- The turning shaft of a small drone motor. It joins the bell to its bearings and centres the propeller.
- Datum: lower face of the lower bearing, z = 0, upward positive.
- Two ball bearings, bore 1.5 mm, at z = 0 to 2 and 6.8 to 8.8. Inner rings are 2.3 mm across; the shields sit back 0.15 mm.
- Under the lower bearing: a 0.4 mm washer and a DIN 6799 size 1.2 clip, 0.3 mm thick, with 0.2 mm of end play.
- Bell cap: reamed hole 2.0 mm, from z = 10.5 to 12.5, pressed on from above and bonded.
- Propeller: bore 1.47 mm, from z = 12.5 to 17.5, pushed on by hand and changed often. Two M2 screws into the bell cap hold and drive it.
- Thrust of 2.3 N upward; up to 37,000 rpm; propeller strikes.
- Yearly need: 20,000.

This shaft must be hard, straight and cheap in quantity. Turning it from bar as thick as its widest step would cut away about two thirds of the metal along the thin lengths. At 20,000 a year I head it from wire instead: the journals are extruded and the shoulder is upset. The clip groove is then turned, and the 420 stainless is hardened and ground.

The journals are 1.49 mm, which slides into the bearings and makes a push fit in the propeller. A shoulder 2.6 mm across runs from z = 8.8 to 10.5. It stands on the upper bearing's inner ring, clear of the set-back shield, and gives the cap a 0.3 mm ledge to be pressed against.

Above it a 2.01 mm collar takes the cap with 0.01 mm of press and has a lead-in. It stops at 12.3, so it can't lift the propeller off its seat. The groove, 1.2 mm across and 0.5 mm wide, starts at z = −0.9, where the clip and washer take the thrust.

The part in CadQuery (millimetres):

```python
"""Motor shaft."""

import cadquery as cq

LEAD_IN, LEAD_IN_FLARE = 0.3, 0.1  # length and radial opening of the lead-in to a press fit
TUBE_TOP = 8.8
SHAFT_D, SHAFT_END, SHAFT_TOP = 1.49, -1.6, 17.2
COLLAR_D = 2.01
COLLAR_TOP = 12.3
SHOULDER_D = 2.6  # the cap is pressed down onto it, and it stands on the upper bearing
WASHER_T = 0.4
END_PLAY = 0.2
CLIP_T = 0.3
GROOVE_D = 1.2
GROOVE_W = 0.5
CLIP_Z = -END_PLAY - WASHER_T - CLIP_T
CAP_ROOF = 10.5


def revolved(profile):
    """The solid that a profile of (radius, z) sweeps about Z."""
    return cq.Workplane("XZ").polyline(profile).close().revolve(360, (0, 0, 0), (0, 1, 0))


def shaft_profile(stock=0.0, groove=True):
    """Stock is what the grinder takes from each side."""
    r, collar, shoulder = (d / 2 + stock for d in (SHAFT_D, COLLAR_D, SHOULDER_D))
    neck = [(r, CLIP_Z), (GROOVE_D / 2, CLIP_Z), (GROOVE_D / 2, CLIP_Z + GROOVE_W), (r, CLIP_Z + GROOVE_W)] if groove else []
    return [(0, SHAFT_END), (r - 0.2, SHAFT_END), (r, SHAFT_END + 0.2), *neck, (r, TUBE_TOP), (shoulder, TUBE_TOP), (shoulder, CAP_ROOF), (collar, CAP_ROOF),
            (collar, COLLAR_TOP - LEAD_IN), (collar - LEAD_IN_FLARE, COLLAR_TOP), (r, COLLAR_TOP), (r, SHAFT_TOP - 0.2), (r - 0.2, SHAFT_TOP), (0, SHAFT_TOP)]


shaft = revolved(shaft_profile())

result = shaft
```
